Design the front end of a 35 mm DC motor, 40,000 a year. Measured rearward from the mounting face, a gearhead locates on a 15 mm boss standing 2 mm forward, with six M2.5 screws on a 26 mm circle. A 13 x 5 mm ball bearing sits from −1.8 to 3.2 mm and brings 30 N radially and 110 N rearward; its inner ring is 8.2 mm across. A tube carrying the magnet, 9.04 mm over its knurl with a 10.5 x 1 mm head, enters from the front. The head's underside rests at 4.5 mm, and the tube brings 0.5 N m. The magnet's face, 23.6 mm across, rests at 9.5 mm. The winding, 24.4 mm inside and 28.6 mm outside, spins from 7.5 mm rearward. The steel housing starts at 6 mm, with a seat of 31.5 mm bore, 3.8 mm deep.

Much has to fit in 9.5 mm of depth, so the bearing seat starts inside the boss, leaving a 1 mm wall round it. An 11 mm shoulder behind the seat takes the 110 N on the outer ring only.

Die casting in A380 gives the annular recess for the spinning winding. Its floor at 6.8 mm clears the copper by 0.7 mm. The mounting holes must therefore be blind: threads 4.5 mm deep and drillings 5.3 mm deep leave 1.5 mm of metal. Six cored pockets between them, 5.4 mm across, keep the casting's walls even.

The spigot is turned first, to 31.56 mm for a 0.06 mm press in the housing. Held on it, the face, boss, bearing seat and 9 mm magnet-tube bore are cut in one chucking, which keeps shaft and magnet on one axis.

CAD program (CadQuery, mm):

```python
"""Front flange."""

import math
import cadquery as cq

BODY_D = 35
EDGE = 0.3  # edge break and lead-in
CAST_DRAFT, CAST_FILLET = 3, 0.8
BEARING_W = 5
BEARING_SEAT_D, BEARING_SINK = 12.99, 0.2  # 13 M7; when hot, this shoulder and a retaining ring on the shaft keep the bearing in
BEARING_SEAT_L = BEARING_W + BEARING_SINK
SHOULDER_D = 11  # bears on the outer ring only
FLANGE_L = 6
BOSS_D, BOSS_L = 15, 2  # centres a gearhead
MOUNT_THREAD, MOUNT_PITCH, MOUNT_COUNT, MOUNT_PCD = 2.5, 0.45, 6, 26  # M2.5
MOUNT_DEPTH, MOUNT_DRILL_DEPTH = 4.5, 5.3  # blind, as the winding turns behind them
SPIGOT_L, SPIGOT_BORE, SPIGOT_PRESS = 3.5, 29.4, 0.06  # both seats turned to IT7, and pressed with retaining compound
WEB_L, HUB_D, RECESS_FILLET = 6.8, 15, 0.6
SPOT_D, SPOT_DEPTH, SPOT_ANGLE = 2, 0.4, 23  # in the rim; it clocks the flange for pressing
POCKET_D, POCKET_PCD, POCKET_DEPTH = 5.4, 22.2, 4.5
FRONT_SEAT_D = 31.5
MAGNET_BORE = 9
SLEEVE_SEAT_AT = 4.5
MAGNET_AT = FLANGE_L + SPIGOT_L


def tan(degrees):
    return math.tan(math.radians(degrees))


def polar(radius, degrees):
    return radius * math.cos(math.radians(degrees)), radius * math.sin(math.radians(degrees))


def rims(part, *places):
    """The circular edges at these places, each a diameter and a height."""
    return part.edges("%CIRCLE").filter(
        lambda edge: any(math.dist((2 * edge.radius(), edge.Center().z), place) < 1e-4 for place in places))


def flange_recess():
    """The cast room for the winding's open end, from the spigot's bore to the hub."""
    lean = (MAGNET_AT - WEB_L) * tan(CAST_DRAFT)
    return [(SPIGOT_BORE / 2 + lean, MAGNET_AT), (SPIGOT_BORE / 2, WEB_L), (HUB_D / 2 + lean, WEB_L), (HUB_D / 2, MAGNET_AT)]


def flange_pockets():
    """Cored between the mounting holes, to keep the casting's walls even."""
    return (
        cq.Workplane("XY", origin=(0, 0, WEB_L))
        .polarArray(POCKET_PCD / 2, 180 / MOUNT_COUNT, 360, MOUNT_COUNT)
        .circle(POCKET_D / 2)
        .extrude(-POCKET_DEPTH, taper=CAST_DRAFT)
        .faces("<Z").edges().fillet(CAST_FILLET)
    )


def mount_holes(diameter, depth):
    return (
        cq.Workplane("XY")
        .polarArray(MOUNT_PCD / 2, 0, 360, MOUNT_COUNT)
        .circle(diameter / 2)
        .extrude(depth)
    )


spigot_d, shoulder = FRONT_SEAT_D + SPIGOT_PRESS, BEARING_SEAT_L - BOSS_L
recess = flange_recess()
flange = (
    cq.Workplane("XZ")
    .polyline([(BEARING_SEAT_D / 2, -BOSS_L), (BOSS_D / 2, -BOSS_L), (BOSS_D / 2, 0), (BODY_D / 2, 0), (BODY_D / 2, FLANGE_L),
               (spigot_d / 2, FLANGE_L), (spigot_d / 2, MAGNET_AT), *recess, (MAGNET_BORE / 2, MAGNET_AT),
               (MAGNET_BORE / 2, SLEEVE_SEAT_AT), (SHOULDER_D / 2, SLEEVE_SEAT_AT), (SHOULDER_D / 2, shoulder),
               (BEARING_SEAT_D / 2, shoulder)])
    .close()
    .revolve(360, (0, 0, 0), (0, 1, 0))
)
flange = rims(flange, *[(2 * r, z) for r, z in recess if z == WEB_L]).fillet(RECESS_FILLET)
flange = rims(flange, (BODY_D, 0), (BODY_D, FLANGE_L), (spigot_d, MAGNET_AT), (BOSS_D, -BOSS_L),
              (BEARING_SEAT_D, -BOSS_L), (MAGNET_BORE, SLEEVE_SEAT_AT)).chamfer(EDGE)

spot = (
    cq.Workplane(cq.Plane(origin=(*polar(BODY_D / 2, SPOT_ANGLE), FLANGE_L / 2), xDir=(0, 0, 1),
                          normal=(*polar(1, SPOT_ANGLE), 0)))
    .circle(SPOT_D / 2)
    .extrude(-SPOT_DEPTH)
)

result = (
    flange
    .cut(flange_pockets())
    .cut(mount_holes(MOUNT_THREAD, MOUNT_DEPTH))
    .cut(mount_holes(MOUNT_THREAD - MOUNT_PITCH, MOUNT_DRILL_DEPTH))
    .cut(spot)
)
```
